Each road wheel on our tracked robot turns on two 6204 bearings over a fixed 20 mm axle. A nut clamps both inner rings, and something must hold them apart so that the clamping force doesn't load the balls.

The wheel's own shoulders hold the outer rings 18 mm apart, and the inner rings must stand just as far apart. The axle's seat is 19.98 mm. The inner rings measure about 28 mm outside, and nothing that stands still may touch the bearings' seals or the wheel, whose bore there is 41 mm. The nut pulls with about 15 kN.

The space is closed by the bearings' seals, but damp can creep in over the years. Eight wheels per robot make 960 a year.

A plain sleeve does this. What matters is its length: 18 mm, equal to the distance of the outer rings, with both ends square from the lathe. If it were shorter, the nut would squeeze the balls sideways.

The bore is 20.2 mm, so it slides over the axle without needing a fit. The outside is 26 mm, inside the 28 mm rings and clear of the seals. Edges are broken by 0.3 mm, which leaves 167 mm² of end face. The inner rings' own bore edges are rounded by 1 to 1.5 mm, so at worst they touch it only from 23 to 25.4 mm, on 91 mm². Under 15 kN that is 164 MPa, still within the 235 MPa of S235, so no better steel is needed.

It is turned from tube and parted off, which saves drilling out the middle of 960 pieces, and zinc plated against damp.

The part in build123d (millimetres):

```python
"""Wheel spacer."""

from build123d import *

WEB = 23
BEARINGS = {"6001": (12, 28, 8), "6005": (25, 47, 12), "6204": (20, 47, 14), "6205": (25, 52, 15), "6206": (30, 62, 16), "71816": (80, 100, 10)}


def half(*corners):
    """The half section of a turned piece, on XZ, from corners (diameter, z) or (diameter, z, chamfer)."""
    points, broken = [Vector(c[0] / 2, 0, c[1]) for c in corners], []
    for k, (p, corner) in enumerate(zip(points, corners)):
        sides = (points[k - 1], points[(k + 1) % len(points)])
        broken += [p + (q - p).normalized() * corner[2] for q in sides] if corner[2:] else [p]
    return Face(Wire.make_polygon(broken))


bore = 20
length = 2 * (WEB - BEARINGS["6204"][2])

with BuildPart() as spacer:
    revolve(half((bore + 0.2, 0, 0.3), (bore + 6, 0, 0.3), (bore + 6, length, 0.3), (bore + 0.2, length, 0.3)), Axis.Z)

result = spacer.part
```
